A hub is wanted that joins two folding blades to the motor of a drone rotor. The motor's flat top has four M3 threads on a 23 mm circle round a shaft head 15 mm across and 2 mm high. The blades pivot 36 mm either side of the axis on shoulder bolts with an M6 thread 8 mm long. Each blade eye is 30 mm across; with washers and spring its stack is 8.96 mm high, and a separate plate closes it from above, under the bolt heads and held by the same four M3 screws. At 3,350 rpm each blade pulls outward with 2.1 kN and its lift bends the root by 17 N·m; the motor gives up to 5.5 N·m. The hub works in chemical mist. Yearly need: 60,000.

Lift is the awkward load. On the hub's arm alone, 17 N·m would cause about 200 MPa, more than A380 bears. So the hub is one half of a sandwich: a central block, 33 mm across, rises to 16.96 mm and holds the plate at exactly the height of the blade stack. Hub and plate then share the bending as a pair of forces about 13 mm apart, from the cored arm's centroid, 5.6 mm up, to the middle of the 3 mm plate. The block also limits how far the blades swing.

Die-casting gives this shape directly. The arms are 8 mm high, cored from below to a 3 mm deck with 2.8 mm rims, and keep full-depth bosses, 12 mm across, for the M6 threads. The whole is 102 mm long.

A tapered bore, 15.3 mm at its mouth, locates on the shaft head. Small cored pockets in the block avoid thick metal. Only the M6 threads and the four screw holes are machined, in a jig.

CAD program (CadQuery, mm):

```python
"""Blade hub."""

import math
import cadquery as cq

DRAFT = 1  # degrees, on mouldings and die castings
SHAFT_HEAD = (15, 2)
HUB_PCD = 23  # four M3
BLADE_PIVOT = 36
BLADE_T = 6
WASHER_T = 1
HUB_T = 8
HUB_BLOCK_D = 33
BLADE_SPRING = (20, 0.6, 0.96)  # disc spring: across, thickness, fitted height; free 1.3, it presses with 340 N
HUB_OUTLINE = [(51, -15, 14), (51, 15, 14), (20, 15, 6), (0, 20, 24), (-20, 15, 6), (-51, 15, 14), (-51, -15, 14), (-20, -15, 6), (0, -20, 24), (20, -15, 6)]  # corners (x, y, radius), as for all outlines below


def cos(degrees):
    return math.cos(math.radians(degrees))


def sin(degrees):
    return math.sin(math.radians(degrees))


def tan(degrees):
    return math.tan(math.radians(degrees))


def polar(r, count, start=0):
    return [(r * cos(start + 360 * k / count), r * sin(start + 360 * k / count)) for k in range(count)]


def pegs(spots, d, z0, z1, draft):
    """Bosses or cored holes: d across at z0, narrowing toward z1 by the draft."""
    high, way = abs(z1 - z0), math.copysign(1, z1 - z0)
    cone = cq.Solid.makeCone(d / 2, d / 2 - high * tan(draft), high, cq.Vector(0, 0, z0), cq.Vector(0, 0, way))
    return cq.Workplane("XY").pushPoints(spots).eachpoint(lambda loc: cone.moved(loc))


def outline(corners, z, inset=0.0):
    """A wire at z through corners (x, y, radius), given anticlockwise, with every side moved in by inset."""
    points, ends = [cq.Vector(x, y, 0) for x, y, _ in corners], []
    for k, p in enumerate(points):
        a = (p - points[k - 1]).normalized()
        b = (points[(k + 1) % len(points)] - p).normalized()
        turn = math.degrees(math.atan2(a.cross(b).z, a.dot(b)))
        inward = cq.Vector(0, 0, 1).cross(a + b).normalized()
        p = p + inward * (inset / cos(turn / 2))
        r = corners[k][2] - inset * math.copysign(1, turn)
        reach = r * abs(tan(turn / 2))
        crown = p + inward * math.copysign(r / cos(turn / 2) - r, turn)
        ends.append((p - a * reach, crown, p + b * reach))
    wire = cq.Workplane("XY", origin=(0, 0, z)).moveTo(ends[-1][2].x, ends[-1][2].y)
    for start, crown, end in ends:
        wire = wire.lineTo(start.x, start.y).threePointArc((crown.x, crown.y), (end.x, end.y))
    return wire.close().val()


def drafted(corners, z0, z1, draft=DRAFT, inset=0.0):
    """A prism with its outline at z0, narrowing toward z1 by the draft."""
    wires = [outline(corners, z0, inset), outline(corners, z1, inset + abs(z1 - z0) * tan(draft))]
    return cq.Workplane(obj=cq.Solid.makeLoft(wires, True))


CENTRE = [(0, 0)]


def centred(size, r):
    x, y = size[0] / 2, size[1] / 2
    return [(-x, -y, r), (x, -y, r), (x, y, r), (-x, y, r)]


HUB_SCREWS = polar(HUB_PCD / 2, 4, 45)
BLADE_PIVOTS = [(-BLADE_PIVOT, 0), (BLADE_PIVOT, 0)]
HUB_TOP = HUB_T + BLADE_T + 2 * WASHER_T + BLADE_SPRING[2]

hub = (
    drafted(HUB_OUTLINE, HUB_T, 0)
    .cut(drafted(HUB_OUTLINE, 0, HUB_T - 3, 3, 2.8))
    .union(pegs(BLADE_PIVOTS, 12, HUB_T - 1, 0, 2))
    .union(drafted(centred((HUB_BLOCK_D, HUB_BLOCK_D + 1), 9), HUB_T, 0, 2))
    .union(pegs(CENTRE, HUB_BLOCK_D, HUB_T, HUB_TOP, 2))  # spaces the plate, and stops the blades
)
for end in (0, HUB_TOP):
    hub = hub.cut(pegs(CENTRE, SHAFT_HEAD[0] + 0.3, end, HUB_T, 2))  # pilots on the shaft's head
    hub = hub.cut(pegs(polar(12, 4), 4.8, end, HUB_T + math.copysign(1.2, end - HUB_T), 2))

# M6 threads for the blade pivots, clearance for the M3 screws
result = (
    hub.copyWorkplane(cq.Workplane("XY", origin=(0, 0, HUB_TOP)))
    .pushPoints(BLADE_PIVOTS)
    .hole(6)
    .pushPoints(HUB_SCREWS)
    .hole(3.2)
)
```
